Solvent vapour from a benchtop spin coater's bowl, up to 80 m³/h at 15 to 35 °C with traces of resist and PGMEA, must be led level from an elbow inside the cabinet to a 1.5 inch (38.1 mm) hose behind it. Measured along the pipe from the floor of the elbow's socket, the socket is 26 mm deep for 40 mm pipe, has a lip seal from 16 to 22 and a 36 mm bore behind it, and the pipe should stop 6 short of the floor; a fixed sleeve of 38.2 mm bore carries the duct from 155 to 270, and the hose needs about 50 beyond that. A drip tray reaches only to 140, so condensate must meet no joint in the flow past that point; 40 ducts are needed a year.

Condensate may meet no joint beyond the tray, so one pipe runs all the way from elbow to hose, 315 mm long. I turn it from polypropylene pipe, which stands up to resist and PGMEA.

The first 149 mm stay 40 across for the lip seal, with a 0.8 x 3 lead-in so the lip isn't cut. The rest is turned to 38.1, which slides through the sleeve with 0.1 of play and takes the hose directly. The step between them stops against the sleeve's inner end and sets the 6 mm gap in the socket. It stops the pipe only outward, and pushing the hose on would close the gap, so a hot-gas fillet round the outside of the pipe welds it to the sleeve there, before the sleeve is fitted; the sleeve is polypropylene too.

The bore is 32.6, which leaves a 2.75 wall under the hose. At the elbow it opens to 36 over 6 mm, so the flow meets no square step. At 80 m³/h the air moves at 0.0222 / 0.000835 = 27 m/s, a velocity head of ½ × 1.2 × 27² = 0.4 kPa, so the flow has to be tested on a lab's exhaust.

CAD program (FreeCAD, mm):

```python
"""Exhaust duct. One pipe from the elbow to the 1.5 inch hose outside, so condensate meets no joint beyond the drip tray.

z = 0 is the pipe's end in the elbow, 6 from the floor of the socket.
"""

import FreeCAD as App
import Part
from FreeCAD import Vector

STANDPIPE_X = 95
DUCT_D = 40
STANDPIPE_Z = 199
DUCT_WALL = 3.7
LEAD_IN = (0.8, 3)
SET_BACK = 6
ELBOW_WALL = 2
EXHAUST_Z = 168
EXHAUST_D = 38.1
EXHAUST_END = 441
PORT_X = 300
STUB_PILOT_L = 25


def section(points):
    """A half section (r, z) to revolve about z."""
    corners = [Vector(r, 0, z) for r, z in points]
    return Part.Face(Part.makePolygon(corners + corners[:1]))


ELBOW_R = STANDPIPE_Z - SET_BACK - EXHAUST_Z
DUCT_X = STANDPIPE_X + ELBOW_R + SET_BACK
DUCT_SHOULDER = PORT_X - STUB_PILOT_L - DUCT_X

outer, bore, seat, end = DUCT_D / 2, DUCT_D / 2 - DUCT_WALL, EXHAUST_D / 2, EXHAUST_END - DUCT_X
duct = section([
    (outer - ELBOW_WALL, 0),
    (outer - LEAD_IN[0], 0),
    (outer, LEAD_IN[1]),
    (outer, DUCT_SHOULDER),
    (seat, DUCT_SHOULDER),
    (seat, end),
    (bore, end),
    (bore, 2 * LEAD_IN[1]),
]).revolve(Vector(0, 0, 0), Vector(0, 0, 1), 360)

# Round the outer rim at the hose end
rim = [
    e for e in duct.Edges
    if isinstance(e.Curve, Part.Circle)
    and abs(e.Curve.Center.z - end) < 1e-6
    and abs(e.Curve.Radius - seat) < 1e-6
]
result = duct.makeFillet(1, rim)
Part.show(result)
```
